A motor's shaft turns its encoder through a small plastic cross coupler. One of these parts sits on the motor's shaft, an identical one on the encoder's spindle, and the coupler lies between them.

- Shaft end: 10.02 mm in diameter, 6 mm long. The part must hold on it without slipping or play.
- Coupler: disc 22 mm across, running 0.25 mm from the part's end face. Two opposite tongues reach 3.5 mm into the part. Each lies between radii of 9.2 and 17 mm and is sprung, 4.08 mm wide when free; it needs a parallel opening of 4.0 mm.
- The tongues press sideways with 13 N and slide slightly at every turn. Both openings must lie on one line through the axis.
- Stationary bore around it: 38 mm.
- 3,000 r/min; 12,000 pieces a year.

At 12,000 a year, a small flat shape with one outline through its thickness suits sintered steel. The press leaves 0.15 mm on the bore and slot flanks. The bore is then reamed and both slots milled in one set-up, which puts them on one line through the axis.

The part is 6 mm thick, the full length of the shaft's end. Its bore is 10.00 mm, for a press fit with 0.02 mm of interference. The boss is 17 mm across.

Two arms reach out to 34 mm, as far as the tongues, and their corners stay 1.6 mm clear of the bore around them. Each is 8 mm wide, so 2 mm of metal stands on either side of the 4 mm slot against only 13 N. The slots are open at their outer ends, and 0.5 mm lead-ins close the sprung tongues as they enter.

CAD program (FreeCAD, mm):

```python
"""Coupling fork. The coupler enters from +z, where the slots have their lead-ins."""

import FreeCAD as App
import Part
from FreeCAD import Vector

LEAD = 0.5
STUB_D = 10
FORK_BOSS_D, FORK_D, FORK_ARM_W, FORK_SLOT_W, FORK_SLOT_X, FORK_T = 17, 34, 8, 4, 10.8, 6
FORK_STOCK = 0.15  # on the sintered fork's bore and flanks


def both_ends(shape):
    return [shape, shape.rotated(Vector(0, 0, 0), Vector(0, 0, 1), 180)]


def fork_slots(width):
    r = width / 2
    x1, x2 = FORK_SLOT_X, FORK_SLOT_X + FORK_D / 2
    profile = Part.Wire([
        Part.Arc(Vector(x1, r, 0), Vector(x1 - r, 0, 0), Vector(x1, -r, 0)).toShape(),
        Part.LineSegment(Vector(x1, -r, 0), Vector(x2, -r, 0)).toShape(),
        Part.LineSegment(Vector(x2, -r, 0), Vector(x2, r, 0)).toShape(),
        Part.LineSegment(Vector(x2, r, 0), Vector(x1, r, 0)).toShape(),
    ])
    return both_ends(Part.Face(profile).extrude(Vector(0, 0, FORK_T)))


def fork_leads():
    r, z = FORK_SLOT_W / 2, FORK_T - LEAD
    base = Vector(FORK_SLOT_X, 0, z)
    end = Part.makeCone(r, r + LEAD, LEAD, base, Vector(0, 0, 1), 180)
    end = end.rotated(base, Vector(0, 0, 1), 90)
    section = Part.makePolygon([
        Vector(FORK_SLOT_X, -r, z),
        Vector(FORK_SLOT_X, r, z),
        Vector(FORK_SLOT_X, r + LEAD, FORK_T),
        Vector(FORK_SLOT_X, -r - LEAD, FORK_T),
        Vector(FORK_SLOT_X, -r, z),
    ])
    flanks = Part.Face(section).extrude(Vector(FORK_D / 2, 0, 0))
    return both_ends(end.fuse(flanks))


def upright_edges(shape):
    return [e for e in shape.Edges if abs(e.CenterOfMass.z - FORK_T / 2) < 0.01]


def fork_outline():
    """As it is sintered, without its bore."""
    boss = Part.makeCylinder(FORK_BOSS_D / 2, FORK_T)
    arms = Part.makeBox(FORK_D, FORK_ARM_W, FORK_T, Vector(-FORK_D / 2, -FORK_ARM_W / 2, 0))
    outline = boss.fuse(arms).removeSplitter()
    outline = outline.makeFillet(
        2, [e for e in upright_edges(outline) if abs(e.CenterOfMass.x) < FORK_BOSS_D / 2])
    outline = outline.cut(fork_slots(FORK_SLOT_W - 2 * FORK_STOCK))
    return outline.makeFillet(
        0.5, [e for e in upright_edges(outline) if abs(e.CenterOfMass.x) > FORK_D / 2 - 0.01])


fork = fork_outline()
fork = fork.cut(Part.makeCylinder(STUB_D / 2, FORK_T))
fork = fork.cut(fork_slots(FORK_SLOT_W))
fork = fork.cut(fork_leads()).removeSplitter()

result = fork
Part.show(result)
```
